A robot's forearm ends in a fork with open flat sides, one over a belt drive, the other over a motor's end and wires. Each side needs a lid, and we'd like one design for both. The datum is the wrist axis on the fork's flat face.

- The face is about 81 mm high, with a round tip that ends about 45 mm ahead of the datum. The openings go back to 129 mm.
- On the belt side a pulley 26 mm across stands 9.2 mm above the face, 96 mm back; a shaft end stands 8.9 mm at the datum.
- On the other side the motor's end stands 6 mm, and the wires and their clamp about 8 mm.
- M3 screws; the fork's rim can be tapped along a line about 4 mm inside its edge. At the back each side has two bosses to tap instead, 127 mm behind the datum and 27 mm above and below it, clear of the opening.
- The gasket, 0.85 mm when tightened, pushes back with about 3 N per mm of rim.
- Coolant and chips.
- 1,600 a year.

One lid serves both sides if it is the same above and below its long axis: turned over with the forearm, it fits again. That also means one mould for 1,600 pieces a year, in ABS.

The pulley sets the height. The lid is 11.5 mm high with a 2 mm roof, and on its gasket it leaves about 10.3 mm, 1.1 mm over the pulley. That is tight, but every millimetre counts twice in the forearm's width.

It is 80 mm wide and 181 mm long, from 136 mm behind the axis to the tip. Eight M3 screws follow the rim at most 60 mm apart, so each holds down about 180 N of gasket. Two of them sit at the round tip, which would otherwise be free to lift. The heads lie on 3 mm pads in grooves open to the side, so the mould needs no slides. The edge of the roof is bevelled.

The model, in FreeCAD:

```python
"""Forearm cover."""

import math
import FreeCAD as App
import Part
from FreeCAD import Vector

CLEAR = {3: 3.4, 4: 4.5, 5: 5.5, 6: 6.6, 8: 9, 10: 11, 12: 14}
HEAD = {3: (5.5, 2.5), 4: (7, 3), 5: (8.5, 4), 6: (10, 5), 8: (13, 6), 10: (16, 8), 12: (18, 10)}  # ISO 4762, class 12.9: head, key
DRAFT = math.tan(math.radians(1.2))
PAD, PAD_R = 3, 1  # moulded covers: floor under a screw head, and the round beside that head
FORK_R = 41
FORK_TIP = 5  # the centre of the round tip lies so far beyond J5, which leaves a wall for the covers' screws
SCREW_LINE = 36.5  # the covers' screws follow the fork's rim
TIP_SCREW = SCREW_LINE * math.sin(math.radians(45))
SIDE_SCREWS = [(-127, 27, 180), (-88, SCREW_LINE, 90), (-28, SCREW_LINE, 90), (FORK_TIP + TIP_SCREW, TIP_SCREW, 45)]  # x, y, way of the groove
length, high, wall = 136, 11.5, 2
screws = [(x, side * y, side * way) for x, y, way in SIDE_SCREWS for side in (1, -1)]
size = 3


def corners_of(width, height, at=(0, 0)):
    return [(at[0] + i * width / 2, at[1] + j * height / 2) for i, j in ((1, 1), (-1, 1), (-1, -1), (1, -1))]


def oblong(width, height, radius, at=(0, 0)):
    return [(*corner, radius) for corner in corners_of(width, height, at)]


def outline(z, points):
    """A wire at height z through square corners (x, y, radius)."""
    corners = [Vector(x, y, z) for x, y, radius in points]
    arcs = []
    for i, corner in enumerate(corners):
        radius = points[i][2]
        u = (corners[i - 1] - corner).normalize()
        v = (corners[(i + 1) % len(corners)] - corner).normalize()
        middle = corner + (u + v) * (radius * (1 - math.sqrt(0.5)))
        arcs.append((corner + u * radius, middle, corner + v * radius))
    edges = []
    for i, arc in enumerate(arcs):
        edges.append(Part.Arc(*arc).toShape())
        edges.append(Part.LineSegment(arc[2], arcs[(i + 1) % len(arcs)][0]).toShape())
    return Part.Wire(edges)


def lofted(levels):
    """A solid through (height, corners) levels."""
    return Part.makeLoft([outline(z, points) for z, points in levels], True, True)


def groove(x, y, way, r, low, radius=0):
    """The groove of a screw, with its floor's edges rounded, unless radius is 0."""
    levels = [(z, oblong(40 + 2 * w, 2 * w, w - 0.5, (20, 0))) for z, w in ((low, r + low * DRAFT), (high + 1, r + (high + 1) * DRAFT))]
    solid = lofted(levels)
    if radius:
        solid = solid.makeFillet(radius, [e for e in solid.Edges if abs(e.CenterOfMass.z - low) < 0.001])
    solid.Placement = App.Placement(Vector(x, y, 0), App.Rotation(Vector(0, 0, 1), way))
    return solid


def level(z, inset):
    r, back = FORK_R - 0.8 - inset, inset - length
    return z, [(FORK_TIP + r, r, r - 0.2), (back, r, 14 - inset), (back, -r, 14 - inset), (FORK_TIP + r, -r, r - 0.2)]


# Origin on J5, the wrist axis, with the fork's tip toward +x; z = 0 is the rim, which the gasket holds 0.85 mm off the fork's face.
outside = lofted([level(0, 0), level(high - 3, 1.5), level(high - 0.8, 2.8), level(high, 5)])
inside = lofted([level(-1, wall - 0.2), level(high - 3.6, wall + 1.4), level(high - wall, 5)])  # its low wall meets the roof in a bevel

r = HEAD[size][0] / 2 + PAD_R
for x, y, way in screws:
    outside = outside.cut(groove(x, y, way, r, PAD, PAD_R))
    outside = outside.cut(Part.makeCylinder(CLEAR[size] / 2, 3 * PAD, Vector(x, y, -1.5 * PAD)))
    inside = inside.cut(groove(x, y, way, r + wall, -2))

result = outside.cut(inside)
Part.show(result)
```
